- Carries the control movement from a helicopter's turning swashplate up to one blade's pitch horn.
- At each end sits an M8 rod end with a male thread. Its lock nut is 13 mm across and ends 32 mm from the ball's centre; 15 mm of thread stands beyond the nut.
- The two ball centres are 245 mm apart.
- The lower ball circles the mast at 184 mm radius and 489 rpm.
- Load: 2.9 kN push or pull, alternating once a turn.
- The length must be adjustable in small steps, to make the blades track.
- Outdoors, with grease and rain.
- Six a year.

Between the two lock nuts 245 − 2 × 32 = 181 mm remain, and that is the rod's length. A 16 mm bar gives the 13 mm nut a full seat and leaves 4 mm of wall round the M8 thread. Stress there is 2,900 / 151 mm² = 19 N/mm², which suits a load that reverses eight times a second. Buckling is remote, at about 38 kN.

Aluminium 7075-T6 keeps the link near 0.1 kg. The spin then throws it outward with only 50 N; steel would nearly triple that.

Drawn bar already has the right diameter, so the lathe only faces, chamfers and taps it. The threads are 18 mm deep for 15 mm of shank. With one rod end unbolted, half a turn changes the length by 0.6 mm.

The part in CadQuery (millimetres):

```python
"""Pitch link."""

import cadquery as cq

PITCH = {3: 0.5, 4: 0.7, 5: 0.8, 6: 1, 8: 1.25, 10: 1.5, 12: 1.75, 14: 2}
ROD_END = 32
PITCH_LINK = 245


def tapped(body, face, d, depth):
    """Blind thread in the middle of an end face, with the tap drill three pitches deeper."""
    drill = round(d - PITCH[d], 1)
    return body.faces(face).workplane(origin=(0, 0, 0)).cboreHole(drill, d, depth, depth + 3 * PITCH[d])


length = PITCH_LINK

part = (
    cq.Workplane("XY", origin=(0, 0, ROD_END))
    .circle(16 / 2)
    .extrude(length - 2 * ROD_END)
    .edges("%CIRCLE")
    .chamfer(1.5)
)
part = tapped(part, ">Z", 8, 18)
part = tapped(part, "<Z", 8, 18)

result = part
```
